Closes the water filler on top of a floor-mopping robot; opened by hand before every wet run.
- Filler: a round neck, 14.0 mm at its mouth and narrowing by 0.6° a side. The mouth is flush with the floor of a dish.
- Dish: sunk 2 mm into the robot's flat top, 25 mm wide and 43 mm long, from 12.5 mm on one side of the filler's axis to 30.5 mm on the other. The plug may not stand above the top.
- It must not get lost: the dish's floor, 1.8 mm thick, has a 2.7 mm hole 22 mm from the filler's axis.
- Air has to enter as the water is used, up to 40 ml an hour.
- Tap water, wet fingers, thousands of openings.
- Yearly need 100,000.

Losing the plug would mean a return, so plug, strap and anchor are one piece of silicone, which bends often without tiring and seals without a separate ring.

The head is 23 mm across and 2 mm thick: it fills the dish's depth, ends flush, and leaves a gap at its edge for a fingernail. Below it a band 14.6 mm across goes 6.7 mm into the neck, 0.6 mm oversize at the mouth and a little more farther down, as the neck narrows. The band is hollow, with a wall of about 2.3 mm, so it gives inward and doesn't need force. Its end tapers to find the hole.

A 1.3 mm hole through the head lets air in.

The strap is 6 mm wide and 1.2 mm thick, and lies on the dish's floor. Its 3 mm anchor passes the 2.7 mm hole and ends in a cone 4.2 mm across that holds behind it.

It is pressed in a mould parted under the head, so no flash crosses the sealing band.

CAD program (CadQuery, mm):

```python
"""Filler plug, closed. Z is the filler's axis and points up: the robot's top is at Z = 65, the dish's floor at Z = 63. The strap runs toward +Y."""

import math
import cadquery as cq

WALL = 2
HEIGHT = 65
ROOF_Z = HEIGHT - WALL

TANK_TOP = 56.3
FILLER_D = 14
TETHER_L = 22
PLUG_HEAD = 23
ANCHOR_D = 3
DISH_T = 1.8


def turned(profile, at=(0, 0)):
    """Revolves (radius, z) corners about the vertical through at."""
    return cq.Workplane("XZ", origin=(*at, 0)).polyline(profile).close().revolve(360, (0, 0, 0), (0, 1, 0))


under = ROOF_Z - DISH_T
plug = turned([(0, HEIGHT), (PLUG_HEAD / 2 - 0.5, HEIGHT), (PLUG_HEAD / 2, HEIGHT - 0.5), (PLUG_HEAD / 2, ROOF_Z), (FILLER_D / 2 + 0.3, ROOF_Z), (FILLER_D / 2 + 0.3, TANK_TOP),
               (FILLER_D / 2 - 0.4, TANK_TOP - 1.2), (FILLER_D / 2 - 1.9, TANK_TOP - 1.2), (FILLER_D / 2 - 2, ROOF_Z), (0, ROOF_Z)])
plug = plug.faces(">Z").workplane(origin=(0, 0, HEIGHT)).hole(1.3)  # vent

strap = (
    cq.Workplane("XY", origin=(0, TETHER_L / 2 + 4, ROOF_Z))
    .rect(6, TETHER_L - 2)
    .extrude(1.2)
    .edges("|Z")
    .fillet(2.9)
)

tip_r = (ANCHOR_D - 0.6) / 2
barb_r = tip_r + 1.4 * math.tan(math.radians(33))
anchor = turned([(0, ROOF_Z), (ANCHOR_D / 2, ROOF_Z), (ANCHOR_D / 2, under), (barb_r, under), (tip_r, under - 1.4), (0, under - 1.4)], at=(0, TETHER_L))

result = plug.union(strap).union(anchor)
```
